- Holds the two sockets where the cell's cables plug into a robot, inside a hollow frame 80 mm high.
- Stands on a flat aluminium plate with two M5 tapped holes, 50 apart, on the side that is plugged. Their screws are driven from above.
- Power socket: thread M20 × 1.5, flange 26, stands 18 out in front; back nut 24 across flats.
- Encoder socket: thread M16 × 1.5, flange 20, stands 10 out; back nut 19 across flats.
- Each thread has a flat, 0.7 deep, against turning. Plugs are 26 and 20 in diameter.
- The panel is earthed through the power socket's shell.
- Loads: plugging by hand and the pull of a cable. 240 a year.

Two sockets need a stiff upright wall and a foot that can be screwed from above. One bend in 1.9 mm stainless 304 gives both. Laser cutting makes the flatted holes without a tool, and the bare steel earths through the socket's shell.

The wall is 70 wide and 62 high, so it stands free in the 80 mm frame. The sockets sit 44 up and 34 apart, which leaves 11 mm between the plugs for fingers. Each hole is 0.3 larger than its thread and keeps the flat, so a socket can't turn while its ring is tightened.

The foot runs 34 mm forward. Its 5.5 mm holes lie 27 out from the wall's back: the power socket ends at 20, so a key comes straight down past it. The inside bend radius is 2 mm.

CAD program (FreeCAD, mm):

```python
"""Socket panel. The foot lies on z = 0 and runs to +x; the wall's back is at x = 0."""

from math import cos, radians

import FreeCAD as App
import Part
from FreeCAD import Vector

CLEAR = {4: 4.5, 5: 5.5, 6: 6.6, 8: 9, 10: 11, 12: 13.5}
SHEET_T, SHEET_R = 1.9, 2
SOCKET_SIDE = 17
PANEL_W = 70
PANEL_H = 62
PANEL_FOOT = 34
PANEL_HOLE_Z = 44
PANEL_SCREW = (27, 25)
SOCKET_PLAY = 0.3
SOCKET_FLAT = 0.7
POWER_THREAD = 20
ENCODER_THREAD = 16

PANEL_SCREWS = [(PANEL_SCREW[0], side * PANEL_SCREW[1]) for side in (1, -1)]


def angle_section(foot, leg):
    """Sheet bent once: the foot runs to +x on z = 0, the leg stands on the origin."""
    t = SHEET_T
    bend = SHEET_R + t  # outer radius, and the bend's centre in x and z
    outer_mid = bend - bend * cos(radians(45))
    inner_mid = bend - SHEET_R * cos(radians(45))
    outer = Part.Arc(Vector(0, 0, bend), Vector(outer_mid, 0, outer_mid), Vector(bend, 0, 0))
    inner = Part.Arc(Vector(bend, 0, t), Vector(inner_mid, 0, inner_mid), Vector(t, 0, bend))
    ends = Part.makePolygon([Vector(bend, 0, 0), Vector(foot, 0, 0), Vector(foot, 0, t), Vector(bend, 0, t)])
    top = Part.makePolygon([Vector(t, 0, bend), Vector(t, 0, leg), Vector(0, 0, leg), Vector(0, 0, bend)])
    return Part.Face(Part.Wire([outer.toShape()] + ends.Edges + [inner.toShape()] + top.Edges))


def socket_hole(thread, y):
    """A round hole through the wall with a flat on its +y side."""
    r = (thread + SOCKET_PLAY) / 2
    bore = Part.makeCylinder(r, SHEET_T, Vector(0, y, PANEL_HOLE_Z), Vector(1, 0, 0))
    flat = Part.makeBox(SHEET_T, r, 2 * r, Vector(0, y + r - SOCKET_FLAT, PANEL_HOLE_Z - r))
    return bore.cut(flat)


section = angle_section(PANEL_FOOT, PANEL_H)
section.translate(Vector(0, -PANEL_W / 2, 0))
panel = section.extrude(Vector(0, PANEL_W, 0))

holes = [socket_hole(POWER_THREAD, SOCKET_SIDE), socket_hole(ENCODER_THREAD, -SOCKET_SIDE)]  # power, encoder
for x, y in PANEL_SCREWS:
    holes.append(Part.makeCylinder(CLEAR[5] / 2, SHEET_T, Vector(x, y, 0)))

result = panel.cut(holes).removeSplitter()
Part.show(result)
```
